A drone's battery needs a case that holds the cells and slides into a bay. Lengths run outward from the aircraft's axis.

- Cells: a stack of 105 x 64.5 x 33.6 mm, 520 g, starting at 66.5 mm. Leave 9 % of its thickness for swelling.
- Bay: 71.1 x 42.5 mm at its mouth, at 172 mm, narrowing by 0.6° a side. The case may reach in to 60 mm.
- Head: a cap 95 x 42.6 mm with 1.5 mm walls, centred 5.5 mm to one side; its rim is at 173.5 mm. It closes the pack for good. A sprung catch 22 mm wide in each end may bend in by 3 mm at most.
- Connector: 11 x 21 mm, fixed in the head, passes inward beside the cells, 43 mm off the middle on the side to which the head is offset.

The user pushes packs in quickly, often at an angle. 18,000 a year, no loose screws.

PC-ABS moulds in thin walls, takes knocks and welds well, so the case is one deep moulding with 1.4 mm walls and the head is welded on ultrasonically.

The body is 70.4 x 41.8 mm at the bay's mouth and narrows by 0.6° a side. The same taper matches the bay and frees the case from the mould, but for the panels sunk 0.25 mm in both broad faces: they would lock it in the cavity, so the mould needs a slide on each of these faces. At the inner end 36.8 mm of height remains for 33.6 mm of cells, which is the 9 % asked for. A 3 mm chamfer round the nose finds the bay when the pack comes in askew, and three ribs inside it support the cells' ends.

A 1.5 mm flange carries the head and has an 11.4 x 21.4 mm opening for the connector. Weld ridges, 0.7 mm wide and 0.4 mm high, run round its four corners. Along the long sides tongues hold the walls flush instead. A small wall behind one catch stops it after 2.2 mm; the connector stops the other after 3 mm.

The part in CadQuery (millimetres):

```python
"""Pack case."""

from math import radians, tan
import cadquery as cq

LONG_DRAFT = 0.6
PAIR = (1, -1)
SLIT = 1.2
PACK_IN = 63
PACK_NECK = 172
PACK_W, PACK_H, PACK_WALL = 70.4, 41.8, 1.4
NOSE_CHAMFER = 3
HEAD_W, HEAD_H, HEAD_Y, HEAD_WALL, HEAD_ROUND = 95, 42.6, 5.5, 1.5, 3
RIDGE_W, RIDGE_H, RIDGE_SLOPE, HORN_REACH = 0.7, 0.4, 37, 4
TONGUE = (0.8, 1.2)
CATCH_W = 22
BARB_W = 14
CATCH_TRAVEL = 2.2
CELL_X = 66.5
CONTACT_Y = 43
CONTACT_W = 11
CONTACT_H = 21
RIB_T = 1.1


def lean(height, angle):
    return height * tan(radians(angle))


def centred(x, size, at=(0, 0), corner=0):
    """A rectangle across the pack at x, as a sketch for the YZ plane."""
    sketch = cq.Sketch().rect(*size)
    if corner:
        sketch = sketch.vertices().fillet(corner)
    return sketch.moved(cq.Location((at[0], at[1], x)))


def box(x, y0, y1, z0, z1):
    return centred(x, (abs(y1 - y0), abs(z1 - z0)), ((y0 + y1) / 2, (z0 + z1) / 2))


def extrude(sketch, height):
    return cq.Workplane("YZ").placeSketch(sketch).extrude(height)


def loft(*sketches):
    return cq.Workplane("YZ").placeSketch(*sketches).loft(ruled=True)


HEAD_YS = (HEAD_Y - HEAD_W / 2, HEAD_Y + HEAD_W / 2)
HEAD_RIM = PACK_NECK + HEAD_WALL


def pack_section(x, more=0):
    return centred(x, (PACK_W + 2 * more, PACK_H + 2 * more), corner=max(3 + more, 1))


def pack_body(inset=0, start=PACK_NECK):
    """The case's outside, from its neck to its chamfered nose, or with an inset the room in it."""
    knee, end = PACK_IN + NOSE_CHAMFER + 0.4 * inset, PACK_IN + inset
    narrow = -inset - lean(start - knee, LONG_DRAFT)
    return loft(pack_section(start, -inset), pack_section(knee, narrow), pack_section(end, narrow - knee + end))


def head_section(x, more=0):
    return centred(x, (HEAD_W + 2 * more, HEAD_H + 2 * more), (HEAD_Y, 0), HEAD_ROUND + more)


def contact_section(x, more=0):
    return centred(x, (CONTACT_W + 2 * more, CONTACT_H + 2 * more), (CONTACT_Y, 0))


def pack_panels(depth):
    """The shallow triangle and trapezium sunk in each broad face of a pack."""
    x0, x1, y = PACK_IN + 11, PACK_NECK - 14, PACK_W / 2 - 8
    panels = cq.Workplane()
    for s in PAIR:
        slope = s * lean(1, LONG_DRAFT)
        face = cq.Plane(origin=(PACK_NECK, 0, s * PACK_H / 2), xDir=(1, 0, slope), normal=(-slope, 0, 1))
        for corners in ([(x0, -y), (x0, y), (x0 + 52, -y)], [(x0 + 10, y), (x1, y), (x1, -y), (x0 + 62, -y)]):
            points = [(x - PACK_NECK, v) for x, v in corners]
            outline = cq.Sketch().polygon(points + points[:1]).vertices().fillet(2)
            panels.add(cq.Workplane(face).workplane(offset=-s * 0.25).placeSketch(outline).extrude(s * depth))
    return panels


def weld_ridges():
    """Round the four corners of the case's flange, next to the catches: there the horn bears on the flange's back, 1.5 from the seam."""
    outer, inner = (RIDGE_W - HEAD_WALL) / 2, (-RIDGE_W - HEAD_WALL) / 2
    slope, top = lean(RIDGE_H, RIDGE_SLOPE), HEAD_RIM + RIDGE_H
    ridges = loft(head_section(HEAD_RIM, outer), head_section(top, outer - slope))
    ridges = ridges.cut(loft(head_section(HEAD_RIM, inner), head_section(top, inner + slope)))
    for size in ((PACK_W - 2 * HORN_REACH, 2 * HEAD_H), (2 * HEAD_W, CATCH_W + 3 * SLIT)):
        ridges = ridges.cut(extrude(centred(HEAD_RIM, size), RIDGE_H))
    return ridges


def seam_tongue(s):
    """Between the welds they hold the head's long walls flush with the case's."""
    half, inside, (thick, high) = PACK_W / 2 - HORN_REACH - 1, PACK_H / 2 - PACK_WALL, TONGUE
    return extrude(box(HEAD_RIM, -half, half, s * inside, s * (inside + thick)), high)


case = pack_body().union(extrude(head_section(PACK_NECK), HEAD_WALL))
for s in PAIR:  # lips that locate the head
    case = case.union(extrude(box(HEAD_RIM, HEAD_YS[0] + HEAD_WALL + 0.15, HEAD_YS[0] + HEAD_WALL + 1.3, s * (CATCH_W / 2 + 2), s * (HEAD_H / 2 - HEAD_ROUND - 0.5)), 1.5))
    case = case.union(extrude(box(HEAD_RIM, PACK_W / 2 + 2, HEAD_YS[1] - HEAD_ROUND, s * (HEAD_H / 2 - HEAD_WALL - 0.15), s * (HEAD_H / 2 - HEAD_WALL - 1.3)), 1.5))
backstop = HEAD_YS[0] + HEAD_WALL + CATCH_TRAVEL  # keeps one catch from being bent too far, as the socket does the other
case = case.union(extrude(box(HEAD_RIM, backstop, backstop + HEAD_WALL, -BARB_W / 2 - 1, BARB_W / 2 + 1), 2.8))
case = case.cut(pack_body(PACK_WALL, HEAD_RIM))
case = case.union(weld_ridges())
for s in PAIR:
    case = case.union(seam_tongue(s))
for y in (-20, 0, 20):  # the cells stand on these ribs
    case = case.union(extrude(centred(CELL_X, (RIB_T, PACK_H - 2 * NOSE_CHAMFER - 2.6), (y, 0)), PACK_IN + PACK_WALL / 2 - CELL_X))
case = case.cut(extrude(contact_section(PACK_NECK, 0.2), HEAD_WALL))
for panel in pack_panels(1).vals():
    case = case.cut(cq.Workplane(obj=panel))

result = case
```
